The motor that turns the work in a spray booth stands upright under a rectangular aluminium tube, 70 × 100 mm with a 3 mm wall. The tube must be fixed to the gearbox's carrier plate, 92 × 112 mm and centred under it, and must lift off over the 60 mm square motor, whose plug makes it 71 mm long and whose axis stands 15 mm from the tube's middle toward the spindle. Four M4 cap screws, 40 mm either side of the middle, at 1 and 43 mm toward the spindle, also clamp the carrier against a belt pull of 420 N; they pass through slots in it, on which it slides 2 mm either way to tighten the belt. Polish mist surrounds it. Sixty machines a year.

The tube has no surface for screws, so it gets a flange. This is laser cut from 3 mm aluminium 5052, which can be welded to the tube and anodised with it.

The outline follows the carrier plate, 92 × 112 mm. The 64 × 94 mm window equals the tube's bore, so the flange adds no obstacle and the hood lifts off with 2 mm beside the motor. Toward the spindle the gap is 47 - 15 - 30 = 2 mm too; it closes only when the carrier is slid fully that way, with the belt slack.

The four 4.5 mm holes are 5 mm outside the tube, which leaves a 7 mm screw head 1.5 mm clear of it. An outside fillet weld with 3 mm legs would reach 1.5 mm under the heads and keep them from seating, so the seam is welded from inside, through the window, and dressed flush to keep the gap to the motor. At about 2.7 kN each, the screws give 4 × 2.7 × 0.15 = 1.6 kN of friction under the carrier, well above the belt's pull.

CAD program (build123d, mm):

```python
"""Spin hood foot."""

from build123d import *

BOTH = (-1, 1)
CLEAR = {3: 3.4, 4: 4.5, 5: 5.5, 6: 6.6, 8: 9, 16: 17.5}
SPIN_CENTRES = 134.2
CASE_W = 92
CASE_SCREW_X = 40
CASE_SCREWS, BASE_SCREWS, PLATE_SCREWS = ([(s * CASE_SCREW_X, y) for s in BOTH for y in ys] for ys in ((-22, 60, 142), (-20, 70), (SPIN_CENTRES - 28, SPIN_CENTRES + 14)))
SPIN_PLATE_Y = (SPIN_CENTRES - 41, SPIN_CENTRES + 71)
SPIN_HOOD = (70, 100)
SPIN_HOOD_T = 3
SPIN_FOOT_T = 3
SPIN_HOOD_Y = SPIN_CENTRES + (SPIN_HOOD[1] - SPIN_HOOD[0]) / 2


def moved(points, by):
    return [(x + by[0], y + by[1]) for x, y in points]


def pierce(points, d):
    """Round holes in the sketch at hand."""
    with Locations(*points):
        Circle(d / 2, mode=Mode.SUBTRACT)


def plate(w, h, t, r=2, holes=()):
    """A flat blank on z = 0; holes are (points, diameter)."""
    with BuildSketch() as blank:
        RectangleRounded(w, h, r)
        for points, d in holes:
            pierce(points, d)
    extrude(blank.sketch, amount=t)


with BuildPart() as foot:
    plate(CASE_W, SPIN_PLATE_Y[1] - SPIN_PLATE_Y[0], SPIN_FOOT_T, 6, [(moved(PLATE_SCREWS, (0, -SPIN_HOOD_Y)), CLEAR[4])])
    with BuildSketch():
        RectangleRounded(*(size - 2 * SPIN_HOOD_T for size in SPIN_HOOD), 1)
    extrude(amount=SPIN_FOOT_T, mode=Mode.SUBTRACT)

result = foot.part
```
